- Short shaft that joins a door lever to the square spindle and carries it in the rose.
- Datum: axis at the door's face, z outward, x along the lever.
- Bearing: bore 15.2 mm at z 0, widening 0.6 degrees a side; flange top at z 11.9.
- Lever: socket from z 13 to 30, 16.2 mm round with flats 12.2 apart facing x, narrowing 1 degree a side; M4 grub screw from +x at z 25.
- Spacer ring round the shaft, bore 19.4, z 12 to 12.9.
- Spindle: 8 mm square, corner radius 1, entering from behind; its end lies at z 6.5 to 13, with a 6.1 x 2 stub beyond.
- Spindle spring: 7 mm outside, 20 free, 4 solid; must stay attached.
- Steel washer, z -1.6 to -0.1, with four 3.8 mm keys reaching in to radius 5.7, their corners rounded 0.3; a DIN 471 15 x 1 circlip holds it.
- Torque 13.6 N m; 100,000 a year.

Flats, keyways and a deep square socket would be slow to machine, so the spigot is die cast in zinc along its axis. Only the 15 mm journal and the circlip's groove are turned, and the grub screw's dimple is milled, since it lies across the die's draw.

A 19 x 1 mm collar bears on the bearing's flange, and the circlip holds from behind. Outside the rose, a 16 mm round with flats 12 mm apart drives the lever. A 4.6 mm dimple takes the grub screw's end, so the lever can't creep off.

The socket is 8.15 mm square and ends at z 14, beyond the spindle's furthest reach. Behind it a round seat runs to z 22 and narrows to 6.9 mm, where it grips the 7 mm spring.

The four keyways lie over the square's flats, where the wall is thickest; about 1.3 mm is left. They are the weak spot: 13.6 N m on four keys at 6.6 mm radius, each with 1.84 mm² of contact, presses with about 280 MPa, above zinc's tensile yield, so their edges may bed in.

The part in OpenSCAD (millimetres):

```openscad
// Spigot. Carries the lever in the rose; the journal tapers like the bush's bore. As cast, it has stock on the journal, and no groove or dimple.

$fn = 96;

SEAT_DRAFT = 1;
FINE_DRAFT = 0.6;
PLAY = 0.1; // a side, between cast and stamped pieces
ROSE_H = 12;
COVER_T = 0.9;
BUSH_T = 0.8;
PLATE_H = ROSE_H - COVER_T;
JOURNAL_D = 15;
COLLAR_D = 19;
COLLAR_T = 1;
DRIVE_D = 16;
FLATS = 12;
SPIGOT_Z = [-4.3, 29];
KEY_W = 4;
KEYWAY_R = 5.6; // four keyways for the drive washer
STUB_L = 2;
SOCKET = 8.15;
SOCKET_EDGE = 0.8;
SOCKET_Z = 14;
SEAT_D = 7.6;
SEAT_Z = 22;
SEAT_END = 6.9;
GROOVE_D = 14.3;
GROOVE_W = 1.1;
GRUB_Z = 25;
DIMPLE_D = 4.6;
DIMPLE_X = 4.7;
COLLAR_Z = PLATE_H + BUSH_T;
WASHER_T = 1.5;
WASHER_Z = -PLAY - WASHER_T;
EPS = 0.01;

function slope(depth, angle) = depth * tan(angle);

// A circle with two flats, narrowed by draft a side at the top.
module flatted(d, flats, h, draft) {
    intersection() {
        cylinder(h = h, r1 = d / 2, r2 = d / 2 - draft);
        linear_extrude(height = h, scale = [(flats - 2 * draft) / flats, 1])
            square([flats, d + 1], center = true);
    }
}

// Journal and collar
module journal() {
    rotate_extrude()
        polygon([
            [0, SPIGOT_Z[0]],
            [JOURNAL_D / 2, SPIGOT_Z[0]],
            [JOURNAL_D / 2, 0],
            [JOURNAL_D / 2 + slope(COLLAR_Z, FINE_DRAFT), COLLAR_Z],
            [COLLAR_D / 2, COLLAR_Z],
            [COLLAR_D / 2, COLLAR_Z + COLLAR_T],
            [0, COLLAR_Z + COLLAR_T]
        ]);
}

// Keyways, drawn at their wide end below the journal
module keyways() {
    keyway_h = 1 - SPIGOT_Z[0];
    keyway_draft = slope(keyway_h, FINE_DRAFT);
    mouth = [JOURNAL_D + 2 * keyway_draft, KEY_W + 2 * keyway_draft];
    for (a = [0 : 90 : 270])
        rotate(a)
            translate([KEYWAY_R + JOURNAL_D / 2, 0, WASHER_Z + WASHER_T - keyway_h])
                linear_extrude(height = keyway_h, scale = [JOURNAL_D / mouth[0], KEY_W / mouth[1]])
                    square(mouth, center = true);
}

module drive() {
    drive_h = SPIGOT_Z[1] - COLLAR_Z - COLLAR_T;
    translate([0, 0, COLLAR_Z + COLLAR_T - EPS])
        flatted(DRIVE_D, FLATS, drive_h + EPS, slope(drive_h, SEAT_DRAFT));
}

// Socket for the half spindle, and the seat of its spring
module socket() {
    socket_h = SOCKET_Z - SPIGOT_Z[0];
    socket_draft = slope(socket_h, FINE_DRAFT);
    corner = SOCKET / 2 - SOCKET_EDGE;
    hull()
        for (x = [-corner, corner], y = [-corner, corner])
            translate([x, y, SPIGOT_Z[0] - EPS])
                cylinder(h = socket_h + EPS, r1 = SOCKET_EDGE + socket_draft, r2 = SOCKET_EDGE);
}

module seat() {
    rotate_extrude()
        polygon([
            [0, SOCKET_Z - EPS],
            [SEAT_D / 2, SOCKET_Z - EPS],
            [SEAT_D / 2, SOCKET_Z],
            [SEAT_END / 2, SEAT_Z - STUB_L],
            [SEAT_END / 2, SEAT_Z],
            [0, SEAT_Z]
        ]);
}

module groove() {
    rotate_extrude()
        translate([GROOVE_D / 2, WASHER_Z - GROOVE_W])
            square([JOURNAL_D - GROOVE_D / 2, GROOVE_W]);
}

module dimple() {
    translate([DIMPLE_X, 0, GRUB_Z])
        rotate([0, 90, 0])
            cylinder(h = 2, d = DIMPLE_D);
}

module spigot() {
    difference() {
        union() {
            journal();
            drive();
        }
        keyways();
        socket();
        seat();
        groove();
        dimple();
    }
}

spigot();
```
